On the side of a robot's motor housing is a round pocket, 18 mm across, with a sealed electrical terminal at its bottom. Please design its lid. It comes off only for service.

The lid sits on a milled flat, 36 across and concentric with the pocket. Two M2.5 threads, 5.5 deep, lie in the flat 29.5 apart, on a line through the centre. The pocket is kept under rough vacuum with room air outside, and the seal must be renewable. The whole housing is later passed through a hole in a chamber wall, so nothing may stand more than 9 above the flat, screw heads included. The lid is in plain view in a clean room and is wiped with isopropanol. Room temperature up to 50 °C, bake at 80 °C.

A plain disc does this: 35 mm across in the 36 mm flat, 5.5 thick, turned from 304 bar and electropolished so that it wipes clean.

The O-ring groove is in the lid, so the housing needs only a smooth flat. It starts at 20 mm, just outside the pocket, and is 2 wide and 1.15 deep for a 1.5 mm cord, a squeeze of 23%. It ends at 24 mm. The 2.9 mm screw holes begin at 26.6 mm, so they stay outside the seal and need none of their own.

Air presses the lid onto the flat with 0.1 x π/4 x 24² = 45 N, which helps the screws. They only have to squeeze the O-ring: at about 3 N per mm, its 68 mm take some 200 N, which two screws carry easily. With screws on one line only, I keep the disc thick so that it stays flat across the other way. Screws 10 long then reach 4.5 into the threads, and their heads end 8 mm above the flat.

CAD program (build123d, mm):

```python
"""Side cap. Covers the pocket with the sealed terminal."""

import math
from collections import namedtuple
from build123d import *

Groove = namedtuple("Groove", "width depth")
Screws = namedtuple("Screws", "standard d length places thread_depth vented", defaults=[0, False])
Seal = namedtuple("Seal", "bore cord")
EDGE = 0.5
RING_EDGE = 0.2
CAP_SCREW = "ISO4762"
CLEARANCE = {2: 2.4, 2.5: 2.9, 3: 3.4, 4: 4.5, 5: 5.5}
GLAND = {1: Groove(1.4, 0.75), 1.5: Groove(2, 1.15), 2: Groove(2.7, 1.5), 5: Groove(6.5, 3.8)}  # by O-ring cord: squeezed 23 to 25%
CAP_D, CAP_T, CAP_CIRCLE = 35, 5.5, 29.5
CAP_SEAL = Seal(20, 1.5)


def polar(r, angle):
    return r * math.cos(math.radians(angle)), r * math.sin(math.radians(angle))


def circle(d, count, first=0):
    return [polar(d / 2, first + 360 * k / count) for k in range(count)]


SIDE_CAP_SCREWS = Screws(CAP_SCREW, 2.5, 10, circle(CAP_CIRCLE, count=2), thread_depth=5.5)
DOWNWARD = (Align.CENTER, Align.CENTER, Align.MAX)
FLIP = Rot(180, 0, 0)


def level(z):
    """A face that looks up."""
    return Pos(0, 0, z)


def underside(z):
    """A face that looks down."""
    return Pos(0, 0, z) * FLIP


def on(face, points):
    return [Pos(point) * face for point in points]


def half_section(*corners):
    """The half section of a turned piece from its corners (diameter, z) or (diameter, z, chamfer)."""
    spots = [Vector(c[0] / 2, c[1]) for c in corners]
    points = []
    for k, (corner, spot) in enumerate(zip(corners, spots)):
        neighbours = spots[k - 1], spots[(k + 1) % len(spots)]
        points += [spot + (n - spot).normalized() * corner[2] for n in neighbours] if len(corner) == 3 else [spot]
    with BuildSketch(Plane.XZ) as section:
        Polygon(*points, align=None)
    return section.sketch


def drilled(face, points, d, depth):
    with Locations(*on(face, points)):
        Cylinder(d / 2, depth, align=DOWNWARD, mode=Mode.SUBTRACT)


def cleared(face, screws, depth):
    drilled(face, screws.places, CLEARANCE[screws.d], depth)


def ring_groove(face, bore, size):
    with BuildSketch(Plane(face)) as groove:
        Circle(bore / 2 + size.width)
        Circle(bore / 2, mode=Mode.SUBTRACT)
    extrude(groove.sketch, -size.depth, mode=Mode.SUBTRACT)


def face_groove(face, seal):
    ring_groove(face, seal.bore, GLAND[seal.cord])


with BuildPart() as cap:
    revolve(half_section((0, 0), (CAP_D, 0, RING_EDGE), (CAP_D, CAP_T, EDGE), (0, CAP_T)), Axis.Z)
    face_groove(underside(0), CAP_SEAL)
    cleared(level(CAP_T), SIDE_CAP_SCREWS, CAP_T)

result = cap.part
```
